This is the housing wall of a power module. Datum: heat sink face, module centre; mm. 200,000 a year.
- Baseplate: 106.5 x 40, top at 3 with the screws tight. Until then it is bowed, its middle up to 0.2 lower than its ends. On it lies a 70 x 32 ceramic that must stay open from above.
- Steel bushes at (±46.5, 0): flange 10.6 from 3 to 4.4, waist 7.6, head 8.8 from 5.8 to 6.8. M5 heads and washers up to 10.
- L-pins at any of 50 places: y ±20.955, 19 at 3.81 pitch; x ±39.8, y ±7.62, ±11.43, ±15.24. Blade 2.5 x 0.8, barbs 2.75 and 2.85 wide, stop 2.9 wide from 12 to 13. Foot 3 wide, underside at 5.5, reaching 4.3 inward; wires are bonded to it.
- Lid: lies at 13, spigot 77.9 x 40.2 down to 11, pegs 1.8 at (±39, ±20.16) down to 9.2.
- Board: underside at 17, 2.5 screws at (±46.5, ±16).
- Holds liquid gel to 9. Pins to screws: 5 clearance. UL 94 V-0.

Fifty identical seats, live pins and a V-0 rating point to an injection moulding in glass-filled PBT, V-0 grade, moulded round the bushes.

- The window is 71 x 33.3 and clears the ceramic by almost 0.5 at each end and 0.6 along each side.
- Seats are 2.7 x 0.9 below a 3 wide mouth for the stop, and narrow downwards by 0.5° draft. Both barbs are wider and bite. Pockets 2.94 wide grip the 3 mm feet against the bonding tool. At each corner the feet of the row's last pin and the outermost end pin would overlap by 0.29 x 0.085 if they were square. The pin's designer is therefore asked to cut the foot's two inner corners by 0.8 at 45°. That parts the two feet by 0.87, against 0.81 between neighbours in a row, and the pockets still grip 1.8 of the 2.6 along each edge. With square feet, only one of those two seats may take a pin.
- The underside lies at 3.25, which leaves 0.25 for sealant over the flat plate. The sealant cures while the plate is still bowed, so the bead must fill up to 0.45 at the middle. A groove 1.2 x 0.4 keys it.
- Recess floors at 6.5 lie 0.3 below the bush heads, so screws never press on plastic.
- Collars to 15.3 stand between the end pins and the screws.
- Bosses are 6 across, with 2.1 holes 7 deep for self-tapping screws. The corner blocks beneath are cored from below to avoid thick sections.
- A 2.5 chamfer on one end's top edge tells the ends apart.

The part in CadQuery (millimetres):

```python
"""Frame."""

from math import radians, tan
import cadquery as cq

PLATE_T = 3
FRAME_Z = 3.25
LEDGE_Z = 5.5
KERB_Z = 6.1
REBATE_Z = 11
SKIRT_Z, RECESS_Z, DECK_Z, COLLAR_Z = 2.5, 6.5, 13, 15.3
BOSS_Z = 17
PLAY = 0.2
PLATE_W = 40
SCREW_PITCH, SCREW_HOLE = 93, 5.5  # ISO 273 clearance holes for M5
HEAD_D, HEAD_T, BUSH_Z = 8.8, 1, 6.8
BARREL_D, FLANGE_D, FLANGE_T = 7.6, 10.6, 1.4  # the waist is work-hardened, the tail stays soft
SINK_D, SINK_ANGLE = 8.4, 82
TAIL_D, FLARE_Z = 7.2, 0.3  # the flare widens the tail by less than a tenth
GRID, ROW_SEATS, END_STEPS = 3.81, 19, (-4, -3, -2, 2, 3, 4)
ROW_Y, END_X = 5.5 * GRID, 39.8
PIN_T = 0.8
STOP_Z = 12
FOOT_W, FOOT_FROM, FOOT_TO = 3, 1.7, 4.3
LENGTH, WIDTH, KEY_CHAMFER = 107.5, 45, 2.5
WALL, DRAFT, EDGE_R = 1.6, 0.5, 0.3
RECESS_W, COLLAR_D, RAMP_X = 11.2, 12.9, 45.5
BOSS_D, BOSS_PITCH, BOSS_MOUTH = 6, 32, 2.5
BOSS_HOLE, BOSS_DEPTH, MOUTH_DEPTH, STUB_D = 2.1, 7, 1.2, 4.8  # for 2.5 mm self-tapping board screws
CORE_L, CORE_W, CORE_X, CORE_Y, CORE_CHAMFER = 10.2, 12.6, 46.8, 13.7, 1.2
SEAT_W, SEAT_T, THROAT_W, MOUTH_W = 2.7, 0.9, 1.9, 3  # at the deck; the draft closes the seat on the blade's lower end
POCKET_W = FOOT_W - 0.06  # grips the foot's edges beside the bonds
RIB_REACH, LEDGE_REACH, ROOM_R, CORNER_R = 1.4, 4.3, 1, 2.5  # inward from the pins
KEY_REACH = 3.2
KEY_W = 1.2
KEY_H = 0.4
PEG_REACH = 0.8
WELL_D = 2
WELL_Z = 8.7


def level(z):
    return cq.Workplane("XY", origin=(0, 0, z))


def down_from(z):
    return cq.Workplane(cq.Plane((0, 0, z), (1, 0, 0), (0, 0, -1)))


def seat(side, step):
    """A pin's place on the grid, its foot pointing inward."""
    x, y = (step - ROW_SEATS // 2) * GRID, step * GRID
    at, turn = {"near": ((x, -ROW_Y), 0), "far": ((x, ROW_Y), 180), "left": ((-END_X, y), -90), "right": ((END_X, y), 90)}[side]
    return cq.Location((*at, 0), (0, 0, 1), turn)


SEATS = [seat(side, i) for side in ("near", "far") for i in range(ROW_SEATS)]
SEATS += [seat(side, i) for side in ("left", "right") for i in END_STEPS]
SCREWS = [(SCREW_PITCH / 2, 0), (-SCREW_PITCH / 2, 0)]


def inside_pins(reach, radius=ROOM_R):
    """Length, width and corner radius of a room that begins so far inside the pins."""
    return 2 * (END_X - reach), 2 * (ROW_Y - reach), radius


def rounded(length, width, radius):
    """A rectangle with rounded corners."""
    return cq.Sketch().rect(length, width).vertices().fillet(radius)


def band(reach, width, height):
    """A strip round such a room."""
    inner = level(FRAME_Z).placeSketch(rounded(*inside_pins(reach))).extrude(height)
    return level(FRAME_Z).placeSketch(rounded(*inside_pins(reach - width, ROOM_R + width))).extrude(height).cut(inner)


def frame_room():
    """The frame's inside: substrate window, room over the ledge, lid rebate, and T-shaped pin seats with pockets for the feet."""
    throat = down_from(DECK_Z).center(0, -FOOT_FROM / 2).rect(THROAT_W, FOOT_FROM).extrude(DECK_Z - LEDGE_Z, taper=DRAFT)
    mouth = down_from(DECK_Z).rect(MOUTH_W, SEAT_T).extrude(DECK_Z - STOP_Z + PLAY, taper=DRAFT)
    pocket = (
        level(LEDGE_Z)
        .center(0, FOOT_FROM - PLAY)
        .rect(POCKET_W, FOOT_TO - FOOT_FROM + ROOM_R, centered=(True, False))
        .extrude(KERB_Z - LEDGE_Z)
    )
    slot = (
        down_from(DECK_Z)
        .rect(SEAT_W, SEAT_T)
        .extrude(DECK_Z - LEDGE_Z, taper=DRAFT)
        .union(throat)
        .union(mouth)
        .union(pocket)
    )
    room = cq.Workplane()
    for outline, top, floor in ((inside_pins(LEDGE_REACH), KERB_Z, SKIRT_Z), (inside_pins(RIB_REACH, CORNER_R), REBATE_Z, KERB_Z),
                                (inside_pins(PIN_T / 2), DECK_Z, REBATE_Z)):
        room = room.union(down_from(top).placeSketch(rounded(*outline)).extrude(top - floor, taper=DRAFT))
    return room.union(cq.Workplane().newObject([slot.val().moved(place) for place in SEATS]))


def frame_cores():
    """The hollows under the four corner blocks, each round the stub of a boss, and those under the lid's wells."""
    stubs = (
        down_from(DECK_Z - WALL)
        .rarray(SCREW_PITCH, BOSS_PITCH, 2, 2)
        .circle(STUB_D / 2)
        .extrude(DECK_Z + BOSS_DEPTH - BOSS_Z, taper=2 * DRAFT)
    )
    wells = (
        level(SKIRT_Z)
        .rarray(*inside_pins(PEG_REACH)[:2], 2, 2)
        .circle(WELL_D / 2)
        .extrude(WELL_Z - WALL - SKIRT_Z, taper=2 * DRAFT)
    )
    return (
        level(FRAME_Z)
        .rarray(2 * CORE_X, 2 * CORE_Y, 2, 2)
        .placeSketch(rounded(CORE_L, CORE_W, WALL))
        .extrude(DECK_Z - WALL - FRAME_Z, taper=2 * DRAFT)
        .faces(">Z")
        .edges()
        .chamfer(CORE_CHAMFER)
        .cut(stubs)
        .union(wells)
    )


def sink_radius(z):
    """The countersink's radius so far above the baseplate's underside."""
    return SINK_D / 2 - z * tan(radians(SINK_ANGLE / 2))


def make_bush():
    """A spool that carries the screw's force past the plastic. Only its tail is formed after fitting, into the countersink."""
    bore, shank, flare = SCREW_HOLE / 2, TAIL_D / 2, sink_radius(FLARE_Z)
    knee = (SINK_D / 2 - shank) / tan(radians(SINK_ANGLE / 2))
    return (
        cq.Workplane("XZ")
        .polyline([(bore, knee), (flare - shank + bore, FLARE_Z), (flare, FLARE_Z), (shank, knee), *bush_spool()])
        .close()
        .revolve(360, (0, 0, 0), (0, 1, 0))
    )


def bush_spool():
    """Radius and height of the corners round the bush's flange, waist and head."""
    low, high = PLATE_T + FLANGE_T, BUSH_Z - HEAD_T
    return [(d / 2, z) for d, z in ((TAIL_D, PLATE_T), (FLANGE_D, PLATE_T), (FLANGE_D, low), (BARREL_D, low), (BARREL_D, high),
                                    (HEAD_D, high), (HEAD_D, BUSH_Z), (SCREW_HOLE, BUSH_Z))]


# they lengthen the creepage from the end pins to the screws
ramp_top = RAMP_X - (COLLAR_Z - DECK_Z)
ramps = (
    cq.Workplane("XZ")
    .polyline([(-RAMP_X, DECK_Z), (RAMP_X, DECK_Z), (ramp_top, COLLAR_Z), (-ramp_top, COLLAR_Z)])
    .close()
    .extrude(COLLAR_D, both=True)
)
collars = (
    level(DECK_Z)
    .pushPoints(SCREWS)
    .circle(COLLAR_D / 2)
    .extrude(COLLAR_Z - DECK_Z, taper=DRAFT)
    .intersect(ramps)
)

frame = (
    level(SKIRT_Z)
    .rect(LENGTH, WIDTH)
    .extrude(DECK_Z - SKIRT_Z, taper=DRAFT)
    .faces(">Z")
    .edges("<X")
    .chamfer(KEY_CHAMFER)  # tells the ends apart
    .edges("not <Z")
    .fillet(EDGE_R)
    .union(collars)
)

bosses = (
    level(DECK_Z)
    .rarray(SCREW_PITCH, BOSS_PITCH, 2, 2)
    .circle(BOSS_D / 2)
    .extrude(BOSS_Z - DECK_Z, taper=2 * DRAFT)
)
frame = (
    frame.union(bosses)
    .edges("%CIRCLE")
    .filter(lambda e: abs(abs(e.Center().y) - BOSS_PITCH / 2) < 0.1)
    .fillet(EDGE_R)
)

# screw recesses
recesses = (
    down_from(COLLAR_Z)
    .rarray(SCREW_PITCH + 2 * RECESS_W, 1, 2, 1)
    .slot2D(3 * RECESS_W, RECESS_W)
    .extrude(COLLAR_Z - RECESS_Z, taper=DRAFT)
)
frame = (
    frame.cut(recesses)
    .edges(cq.selectors.BoxSelector((EDGE_R - LENGTH / 2, -RECESS_W, RECESS_Z - PLAY),
                                    (LENGTH / 2 - EDGE_R, RECESS_W, RECESS_Z + PLAY)))
    .fillet(EDGE_R)
)

# step for the baseplate
frame = frame.cut(level(SKIRT_Z).rect(LENGTH, PLATE_W + 3 * PLAY).extrude(FRAME_Z - SKIRT_Z))
frame = frame.cut(band(KEY_REACH, KEY_W, KEY_H))
frame = frame.copyWorkplane(level(BUSH_Z)).pushPoints(SCREWS).hole(TAIL_D)

frame = frame.cut(frame_room()).cut(frame_cores())
for x, y in SCREWS:  # the bushes are moulded in
    frame = frame.cut(make_bush().translate((x, y, 0)))

frame = (
    frame.copyWorkplane(level(BOSS_Z))
    .rarray(SCREW_PITCH, BOSS_PITCH, 2, 2)
    .cboreHole(BOSS_HOLE, BOSS_MOUTH, MOUTH_DEPTH, BOSS_DEPTH)
)
frame = (
    frame.copyWorkplane(level(DECK_Z))
    .rarray(*inside_pins(PEG_REACH)[:2], 2, 2)
    .hole(WELL_D, DECK_Z - WELL_Z)
)

result = frame
```
